- Closes the back of a hollow gearbox and holds a still cable sleeve inside the turning hub.
- Datum: the sleeve's rear face, z rearward.
- Sleeve: 44.98 outside, 35 bore, eight M3 threads 6 deep on a 40 circle.
- Hub: 52 bore, turning, all the way to z 52. On it, a nut 78 across ends at z 52; the rear bearing's cone, in front of the nut, ends at z 44.
- Housing: bore 89 up to a seat at z 48.5, then a 107.5 recess; six M4 threads on 97 from 30°.
- The machine's plate lies at z 56; nothing may touch it.
- Both joints must hold grease in and water out, IP65. At least 30 mm must stay clear for cables.
- Number needed: 400 a year.

The sleeve can be held only from behind, through the hub. So the cover grows a long boss, 50.5 across, which leaves 0.75 to the turning bore; inside the channel it is 51 across and leaves 0.5. Cover and boss are one piece of 6061-T6 turned from bar, with the housing spigot and the sleeve's pilot cut in one chucking so that the sleeve stands true.

The sleeve enters a 45 pilot 6.5 deep. Eight M3 x 35 screws pass through 30 mm of boss and grip 5 mm of thread. Their heads sit where the bore opens from 35 to 46.5, and leave 34.5 clear between them.

A channel in the inner face makes room for the nut, with 0.5 free behind it and a 3 mm web left. The back ends 0.5 short of the machine's plate.

Each joint has a 1.5 O-ring in a groove that leaves it 1.15, a squeeze of 23 per cent. The cover is clear anodised.

The model, in CadQuery:

```python
"""Rear cover. Origin at the tip of its boss, 6.5 in front of the sleeve's rear face; z rearward."""

import math
import cadquery as cq

EDGE = 0.4  # edge break, and the mouth of a hole
LEAD_IN = 0.8  # chamfer at the rear mouth of the recess for the sleeve's screws
COVER_PILOT_PLAY = 0.1
CLEARANCE = {3: 3.4, 4: 4.5, 5: 5.5, 8: 9.0}
COUNTERBORE = {4: 7.5, 8: 14.0}
GLAND_WIDTH, GLAND_DEPTH, GLAND_FROM_END = 2, 1.15, 1.5  # 23 % squeeze, 77 % fill
INNER_SEAL = (45, 55, 7)
DEPTH = 87
COVER_D = 107
COVER_THICK = 7
COVER_SUNK = 0.5
COVER_SPIGOT_D, COVER_SPIGOT, COVER_WEB = 89, 5, 3
COVER_CHANNEL = (51, 83)  # room for the hub nut and the rear cone
COVER_CIRCLE, COVER_SCREWS, COVER_SCREW, COVER_SCREW_ANGLE = 97, 6, (4, 12), 30
COVER_SCREW_SUNK = 4.5
BOSS_D, BOSS_RECESS_D, BOSS_PILOT = 50.5, 46.5, 6.5
BORE, SEAM_Y, BORE_END_Y = 35, 31, 61
SLEEVE_D = INNER_SEAL[0]
SLEEVE_CIRCLE = 40
SLEEVE_SCREWS = 8
SLEEVE_SCREW = (3, 35)
COVER_Y = SEAM_Y - BOSS_PILOT
COVER_SEAT_Y = DEPTH - COVER_SUNK - COVER_THICK
COVER_LENGTH = DEPTH - COVER_SUNK - COVER_Y


def corners(outline):
    """An outline of (diameter, z) or (diameter, z, chamfer) as plain (diameter, z) points."""
    points = []
    for k, (d, z, *cut) in enumerate(outline):
        for other in (outline[k - 1], outline[(k + 1) % len(outline)]) if cut else ():
            share = cut[0] / math.hypot((other[0] - d) / 2, other[1] - z)
            points.append((d + (other[0] - d) * share, z + (other[1] - z) * share))
        if not cut:
            points.append((d, z))
    return points


def half_section(outline):
    """The sketch that is revolved into a turned shape."""
    return cq.Workplane("XZ").polyline([(d / 2, z) for d, z in corners(outline)]).close()


def band(inner, outer, z, width):
    """The outline of a plain ring: a groove, an undercut, a shim."""
    return [(inner, z), (outer, z), (outer, z + width), (inner, z + width)]


COVER_SEAT = COVER_SEAT_Y - COVER_Y
COVER_SPIGOT_FROM = COVER_SEAT - COVER_SPIGOT
COVER_OUTSIDE = [
    (BOSS_D, 0, EDGE), (BOSS_D, COVER_SPIGOT_FROM), (COVER_SPIGOT_D - COVER_PILOT_PLAY, COVER_SPIGOT_FROM, EDGE),
    (COVER_SPIGOT_D - COVER_PILOT_PLAY, COVER_SEAT), (COVER_D, COVER_SEAT, EDGE), (COVER_D, COVER_LENGTH, EDGE),
]
COVER_INSIDE = [(BOSS_RECESS_D, COVER_LENGTH, LEAD_IN), (BOSS_RECESS_D, BORE_END_Y - COVER_Y), (BORE, BORE_END_Y - COVER_Y), (BORE, BOSS_PILOT, EDGE / 2), (SLEEVE_D, BOSS_PILOT), (SLEEVE_D, 0, EDGE)]
COVER_GLAND = band(COVER_SPIGOT_D - 2 * GLAND_DEPTH, COVER_SPIGOT_D, COVER_SPIGOT_FROM + GLAND_FROM_END, GLAND_WIDTH)
BOSS_GLAND = band(SLEEVE_D, SLEEVE_D + 2 * GLAND_DEPTH, GLAND_FROM_END, GLAND_WIDTH)
COVER_CHANNEL_DEPTH = COVER_SPIGOT + COVER_THICK - COVER_WEB

cover = half_section(COVER_OUTSIDE + COVER_INSIDE).revolve(360, (0, 0, 0), (0, 1, 0))
for outline in (COVER_GLAND, BOSS_GLAND, band(*COVER_CHANNEL, COVER_SPIGOT_FROM, COVER_CHANNEL_DEPTH)):
    cover = cover.cut(half_section(outline).revolve(360, (0, 0, 0), (0, 1, 0)))

counterbore = COUNTERBORE[COVER_SCREW[0]]
cover = (
    cover.copyWorkplane(cq.Workplane("XY", origin=(0, 0, COVER_LENGTH)))
    .polarArray(COVER_CIRCLE / 2, COVER_SCREW_ANGLE, 360, COVER_SCREWS)
    .cskHole(counterbore, counterbore + 2 * EDGE, 90, COVER_SCREW_SUNK)
    .copyWorkplane(cq.Workplane("XY", origin=(0, 0, COVER_LENGTH)))
    .polarArray(COVER_CIRCLE / 2, COVER_SCREW_ANGLE, 360, COVER_SCREWS)
    .hole(CLEARANCE[COVER_SCREW[0]], COVER_THICK)
    .copyWorkplane(cq.Workplane("XY", origin=(0, 0, BORE_END_Y - COVER_Y)))
    .polarArray(SLEEVE_CIRCLE / 2, 0, 360, SLEEVE_SCREWS)
    .hole(CLEARANCE[SLEEVE_SCREW[0]], BORE_END_Y - SEAM_Y)
)

result = cover
```
